- The operator must see the screws in a feeder, and open it by hand to clear a jam.
- Datum: middle of the sloping roof's lower front edge; Y runs up the slope.
- The roof is 206 wide. Its L-shaped opening covers x = -32 to 94, y = 82 to 173, and x = 28 to 94, y = 10 to 82.
- A text panel, 118 x 66, stands on the roof around (-38, 42).
- Two hinges have their pins at y = 178, 6.5 above the roof. Their leaves have M3 clearance holes at x = ±52 and ±72, y = 169.
- It opens by 170 degrees.
- Only hand loads. 40 a year.

Seeing the screws calls for a clear sheet, and the outline is flat, so I laser it from 4 mm acrylic. The laser also leaves a clean edge.

The lid follows the opening's L shape and passes round the text panel with 3 mm to spare on both sides. It overlaps the opening by 4 mm at the least. At the rear it runs across the full 206, beyond the opening, because both hinges need something to hold.

Acrylic threads would strip, so the four holes are 3.9, for pressed-in M3 inserts. They lie 8.5 mm from the rear edge, which leaves material against cracking; the press fit should be tried on a sample first. The rear edge ends at 177.5, just short of the hinge line. The whole lid weighs about 125 g, light for one hand.

CAD program (OpenSCAD, mm):

```openscad
// Feeder lid.

$fn = 96;

FEEDER_W = 206;
HINGE_X = 62;
HINGE_Y = 178;

HINGE_SCREWS = [for (side = [-1, 1], x = [-10, 10]) [side * HINGE_X + x, HINGE_Y + 9]];
LID_SPOTS = [for (p = HINGE_SCREWS) [p.x, p.y - 18]];

w = FEEDER_W / 2;
thickness = 4;
corner_r = 2;
screw_d = 3.9;
eps = 0.01;

// Points of a quarter arc from angle a0 to a1.
function arc(centre, r, a0, a1) =
    let (n = $fn / 4)
    [for (i = [0 : n]) let (a = a0 + (a1 - a0) * i / n) centre + r * [cos(a), sin(a)]];

module outline() {
    polygon(concat(
        arc([-w + corner_r, 78 + corner_r], corner_r, 180, 270),
        arc([24 - corner_r, 78 - corner_r], corner_r, 90, 0),  // inner corner
        arc([24 + corner_r, 3 + corner_r], corner_r, 180, 270),
        arc([w - corner_r, 3 + corner_r], corner_r, 270, 360),
        [[w, HINGE_Y - 0.5], [-w, HINGE_Y - 0.5]]
    ));
}

// Plain through holes.
module holes(places, d, depth) {
    for (p = places)
        translate([p.x, p.y, -eps])
            cylinder(d = d, h = depth + 2 * eps);
}

difference() {
    linear_extrude(thickness) outline();
    holes(LID_SPOTS, screw_d, thickness);
}
```
